400 spacers a year are needed for a drone's frame. The frame is two aluminium plates of 1.52 mm whose facing sides must stay 48.5 mm apart. Near the outer edges a fuel cell stands on the upper plate, and without support there the plate would sag under it.

Both plates have a 3.4 mm hole at each post, in line. An opening in the lower plate comes within 7 mm of that hole's centre, so the post must stay inside a 14 mm circle. The fuel cell unit weighs about 2 kg and stands on two posts. A hard landing stops it at about 9 g, which puts some 90 N on each post; the post must also hold the plates together. It sits inside the hull, in damp cooling air. Every gram counts.

The load is small: 90 N on a post with a 3 mm thread through its ends is about 2 MPa. The thread decides the diameter, not the strength. Bar of 7.94 mm leaves 2.5 mm of metal round an M3 thread and a seat wide enough for the thin plates, and stays well inside the 14 mm circle.

I turn it from 6061-T6 bar, faced at both ends to 48.5 mm. This length sets the plates' distance, so the two faces are what matters.

Each end has an M3 thread 8 mm deep with 1.5 mm of run-out for the tap. Screws through the plates then hold it in tension as well as compression. The two threads leave about 29 mm of solid bar between them. Chamfers of 0.4 mm keep burrs off the plates.

The model, in CadQuery:

```python
"""Frame post."""

import cadquery as cq

PITCH = {3: 0.5, 4: 0.7, 5: 0.8}
TAP_DRILL = {3: 2.5, 4: 3.3, 5: 4.2}
RIB_H = 48.5
POST_D = 7.938


def tapped(body, face, size, depth):
    """Cuts a blind thread into the middle of the face, with the tap drill's run-out."""
    return (
        body.faces(face)
        .workplane(origin=(0, 0, 0))
        .cboreHole(TAP_DRILL[size], size, depth, depth + 3 * PITCH[size])
    )


RIB_THREAD = 8

post = cq.Workplane("XY").circle(POST_D / 2).extrude(RIB_H).edges("%CIRCLE").chamfer(0.4)
post = tapped(post, ">Z", 3, RIB_THREAD)
post = tapped(post, "<Z", 3, RIB_THREAD)

result = post
```
